Three planet pins in a gearbox are pressed into a carrier at one end, and this part must hold their other ends. The pins are 25.015 mm thick, stand 45 mm from the axis at 120 degrees, and project 8 mm beyond the carrier's posts, whose end faces are the datum; each pin carries up to 8.9 kN at its middle. Midway between the pins, each post has an M10 thread 22 mm deep, 52 mm from the axis. A sun gear 40.8 mm across passes through the centre. The ring gear's teeth leave 140 mm inside, and a housing wall stands 14 mm from the datum. The gearbox runs in grease and comes apart for repair. Needed: 120 a year.

Held at one end only, the pins would tilt under load and the planets would bear on one edge. This disc takes half of each pin's load. It is turned from 42CrMo4, 136 mm across, 12 mm thick and with a 46 mm bore, which leaves 2 mm to the ring's teeth, 2 mm to the wall and 2.6 mm to the sun.

The pin seats are 25.03 mm, so the plate slips over three pins that are already pressed in. That only works if both patterns agree, so the three seats are bored in one set-up within a position zone of 0.02 mm. Seats at opposite edges of their zones would still use up the 0.015 mm of play, so each plate is tried on its carrier. At 4.45 kN on 25 x 8 mm each seat sees 22 MPa.

The seats are blind and keep the pins from creeping out. The pins project 8 mm, and in seats of just that depth a pin that stands out even 0.1 mm too far would hold the plate off the posts. So the seats are 9 mm deep, which leaves a 3 mm floor to stop a creeping pin after 1 mm. A 10 mm hole through each floor lets a punch press on the pin, so that the plate comes off for repair. Between them, three countersunk M10 screws hold the plate to the posts, because standing heads would strike the wall.

The model, in OpenSCAD:

```openscad
/* Carrier plate. z = 0 is its outer face, toward the housing wall; the posts' end faces, the datum, lie at z = 12. */

$fn = 192;

POST_CLEAR = 11;
MODULE = 2;
SUN_TEETH = 18;
PLANET_TEETH = 27;
ORBIT = MODULE * (SUN_TEETH + PLANET_TEETH) / 2;
PIN_D = 25;
PIN_CAP = 8;  // the pins end in blind seats of the carrier plate
PIN_KNOCK_OUT = 10;
PIN_END_PLAY = 1;  // the seats are so much deeper than the pins project, so that the plate always closes on the posts
PIN_SEAT = PIN_D + 0.03;
CARRIER_D = 136;
CARRIER_PLATE_T = 12;
CARRIER_PLATE_BORE = 46;
POST_PCD = 104;
POST_HEAD = 22.8;

eps = 0.01;

module bolt_circle(pcd, count, start = 0) {
    for (k = [0 : count - 1])
        rotate([0, 0, start + 360 * k / count])
            translate([pcd / 2, 0, 0])
                children();
}

// A plain ring with broken edges.
module ring(outer, inner, length, edge = 0.5) {
    ro = outer / 2;
    ri = inner / 2;
    rotate_extrude()
        polygon([
            [ri + edge, 0], [ro - edge, 0],
            [ro, edge], [ro, length - edge],
            [ro - edge, length], [ri + edge, length],
            [ri, length - edge], [ri, edge]
        ]);
}

// Blind seat for a planet pin, with its knock-out hole.
module pin_seat() {
    depth = PIN_CAP + PIN_END_PLAY;
    translate([0, 0, CARRIER_PLATE_T - depth])
        cylinder(d = PIN_SEAT, h = depth + eps);
    translate([0, 0, -eps])
        cylinder(d = PIN_KNOCK_OUT, h = CARRIER_PLATE_T);
}

// Through hole for a post screw, countersunk from the outer face.
module post_hole() {
    translate([0, 0, -eps]) {
        cylinder(d = POST_CLEAR, h = CARRIER_PLATE_T + 2 * eps);
        cylinder(r1 = POST_HEAD / 2 + eps, r2 = POST_CLEAR / 2,
                 h = (POST_HEAD - POST_CLEAR) / 2 + eps);
    }
}

difference() {
    ring(CARRIER_D, CARRIER_PLATE_BORE, CARRIER_PLATE_T);
    bolt_circle(2 * ORBIT, 3) pin_seat();
    bolt_circle(POST_PCD, 3, 60) post_hole();
}
```
